Beside the fan wall of a server there is a cable way on each side, and air would run back through it from the pressure side. Close it, but let the leads pass. Measured from the side wall's inner face and the floor, the opening is 16 mm wide and 41.2 mm high up to the lid. A 1 mm thick rim juts 3.5 mm from the side wall just under the lid. Up to two leads of 2.6 mm lie near the floor, centred 2.1 to 5.1 mm from the side wall and 1.5 mm up. The fans make at most 1,100 Pa. There is 30 mm free behind the fan wall, and the nearest fan there stands 1.5 mm inward of the opening. The lid comes off in service, and leads may be replaced. Two per server, 200,000 a year.

The push on the plug is tiny: 1,100 Pa on 16 x 41.2 mm is 0.7 N. Soft foam held by adhesive is therefore enough, and it gives way round the rim, which bites 2 mm into its top corner.

The section is 17 x 42.2 mm, 1 mm more each way than the opening, with the lower corner on the side-wall side cut off at 45 degrees, 9 mm each way. The inner lead clears that bevel by about 0.4 mm. The triangle is 40 mm² in an opening of 660, so with leads in it some 5 per cent stays open. I accept that, since a closed slit would have to be threaded.

A plain prism can be sawn from bevelled strip with no tool of its own. I cut it 18 mm long, so it stands steadily. Turned end for end, the same block serves the other side. The extra 1 mm of width laps behind the fan wall and leaves 0.5 mm to the nearest fan; the extra 1 mm of height is squeezed by the lid. A block of the opening's own size only just touches the lid, so its top seal depends on the lid lying flat. It also meets the fan wall's edge on a line: sawn 1 mm narrow, it leaves a slit of 41 mm², as much again as the triangle.

The model, in CadQuery:

```python
"""Foam block. A baffle beside the fan wall, bevelled for the leads.

The side wall's inner face is at y = 8, the floor's upper face at z = 0; x runs through the opening.
FLOOR and TOP are heights above the underside of the chassis.
"""

import cadquery as cq

FLOOR = 1.0
TOP = 42.2
FOAM_L = 18
FOAM_SECTION = [(-9, 0), (-1, 0), (8, 9), (8, TOP - FLOOR + 1), (-9, TOP - FLOOR + 1)]  # laps the fan wall by 1; the lid squeezes it by 1

result = cq.Workplane("YZ").polyline(FOAM_SECTION).close().extrude(FOAM_L / 2, both=True)
```
